At the elbow of a palletizing robot one levelling link hands over to the next. The part that joins them turns freely with its hub and holds a pin for each link. It keeps three axes in place and carries no drive torque.

Seen from the side with the links, with the hub's axis as datum: rear pin at (-376.1, 208.5) mm, front pin at (267.5, 201.6) mm. The pins have 25 mm shanks, clamp a thickness of 20 mm between a 44 mm collar and an M20 nut, and carry their links' bearings 23 mm off the face. The hub has a neck of 100 mm diameter and is mild steel.

In service a link pulls with up to 3 kN. In a rare hard stop it is 32 kN at the front pin. The pins' distances decide how level the load stays. 150 a year, painted, in a dusty hall.

Three axes joined by three straight bars make a truss, so in its own plane the frame is loaded mostly end to end. I cut it in one piece from 20 mm S235 plate by plasma, which also suits the pins' grip.

The bars are 45 wide. Discs of 80 surround the pins, and an eye of 120 surrounds the hub's neck, which is welded in. The neck has only 0.4 of play in its hole, and plasma strays by more than that in 20 mm plate, so this hole is cut at 96 and bored to 100.4 before welding. Welding shifts things, so the pins' holes are reamed afterwards in a jig that locates in the hub.

The links pull 33 beside the plate's middle. In service that is 3 kN x 33 mm = 99 N m, or 33 MPa even if one bar takes it all. In a hard stop it is 1,060 N m. Shared evenly by the two bars at the pin, with 3,000 mm³ each, that gives about 180 MPa. Uneven sharing could reach yield, so the triangle is to be inspected after such a stop.

The model, in build123d:

```python
"""Triangle."""

from collections import namedtuple
from math import cos, radians, sin
from build123d import *

REAR_CRANK, REAR_CRANK_ANGLE = 430, 151
FRONT_CRANK, FRONT_CRANK_ANGLE = 335, 37
WELD_PLAY = 0.4
PLATE = 20
BAR = 45
CORNER_D = 80
TRIANGLE_NECK = 100
TRIANGLE_EYE = 120
PIN_SHANK = 25
PITCH = {3: 0.5, 4: 0.7, 5: 0.8, 6: 1, 8: 1.25, 10: 1.5, 12: 1.75, 16: 2, 20: 2.5}
TAP_DRILL = {3: 2.5, 4: 3.3, 5: 4.2, 6: 5, 8: 6.8, 10: 8.5, 12: 10.2, 16: 14, 20: 17.5}
POINT = 0.3  # length of a twist drill's point, in diameters
CLEAR = {3: 3.4, 4: 4.5, 5: 5.5, 6: 6.6, 8: 9, 10: 11, 12: 13.5, 16: 17.5, 20: 22}
COUNTERBORE = {5: 10, 6: 11, 8: 15, 10: 18, 12: 20}


def polar(radius, angle, about=(0, 0)):
    return about[0] + radius * cos(radians(angle)), about[1] + radius * sin(radians(angle))


def turned(point, angle):
    c, s = cos(radians(angle)), sin(radians(angle))
    return point[0] * c - point[1] * s, point[0] * s + point[1] * c


REAR_PIN, FRONT_PIN = polar(REAR_CRANK, REAR_CRANK_ANGLE), polar(FRONT_CRANK, FRONT_CRANK_ANGLE)
HANGING = (Align.CENTER, Align.CENTER, Align.MAX)
NORMALS = {"+X": (1, 0, 0), "-X": (-1, 0, 0), "+Y": (0, 1, 0), "-Y": (0, -1, 0), "+Z": (0, 0, 1), "-Z": (0, 0, -1)}


class Holes(namedtuple("Holes", "kind size face level at depth through sink turn", defaults=(True, 0, 0))):
    """Like holes in one face. kind: drilled, reamed, bored or spotfaced (size: diameter); clear, tapped, counterbored or countersunk (size: thread).
    face: the way that face looks; level: its coordinate; at: the other two coordinates of each hole; turn: how far face and holes are then turned about z."""

    def points(self):
        k = "XYZ".index(self.face[1])
        return [(*turned((x, y), self.turn), z) for x, y, z in ((*p[:k], self.level, *p[k:]) for p in self.at)]

    def normal(self):
        return (*turned(NORMALS[self.face], self.turn), NORMALS[self.face][2])

    def mouths(self):
        return [Plane(p, z_dir=self.normal()).location for p in self.points()]

    def seats(self, piece=Location(), lift=0):
        """Where the screws of these holes sit, on a piece that is placed so."""
        return [piece * mouth * Pos(0, 0, lift - self.sink) for mouth in self.mouths()]

    def threads(self):
        ends = [(p, tuple(Vector(p) - Vector(self.normal()) * self.depth)) for p in self.points()]
        return [{"male": False, "d": self.size, "pitch": PITCH[self.size], "from": a, "to": b} for a, b in ends]


def cut_holes(*patterns):
    for holes in patterns:
        size, depth = holes.size, holes.depth
        d = CLEAR[size] if holes.kind in ("clear", "counterbored", "countersunk") else size
        with Locations(*holes.mouths()):
            Cylinder(d / 2, depth, align=HANGING, mode=Mode.SUBTRACT)
            if holes.kind == "tapped" and not holes.through:
                Cylinder(TAP_DRILL[size] / 2, depth + 3 * PITCH[size], align=HANGING, mode=Mode.SUBTRACT)
            if holes.kind == "drilled" and not holes.through:
                with Locations((0, 0, -depth)):
                    Cone(0, d / 2, POINT * d, align=HANGING, mode=Mode.SUBTRACT)
            if holes.kind == "counterbored":
                Cylinder(COUNTERBORE[size] / 2, holes.sink, align=HANGING, mode=Mode.SUBTRACT)
            if holes.kind == "countersunk":  # ISO 10642 head
                Cone(d / 2, 1.12 * size, 1.12 * size - d / 2, align=HANGING, mode=Mode.SUBTRACT)
            if holes.kind == "bored":
                Cone(d / 2, d / 2 + 0.5, 0.5, align=HANGING, mode=Mode.SUBTRACT)


def pin_hole(*at):
    return Holes("bored", PIN_SHANK, "+Z", PLATE, at, PLATE)


TRIANGLE_PINS = pin_hole(REAR_PIN, FRONT_PIN)

with BuildPart() as triangle:
    with BuildSketch() as frame:
        for a, b in (((0, 0), REAR_PIN), ((0, 0), FRONT_PIN), (REAR_PIN, FRONT_PIN)):
            SlotCenterPoint(((a[0] + b[0]) / 2, (a[1] + b[1]) / 2), b, BAR)
        with Locations(REAR_PIN, FRONT_PIN):
            Circle(CORNER_D / 2)
        Circle(TRIANGLE_EYE / 2)
        fillet(frame.face().inner_wires()[0].vertices(), 5)
        Circle((TRIANGLE_NECK + WELD_PLAY) / 2, mode=Mode.SUBTRACT)
    extrude(amount=PLATE)
    cut_holes(TRIANGLE_PINS)

result = triangle.part
```
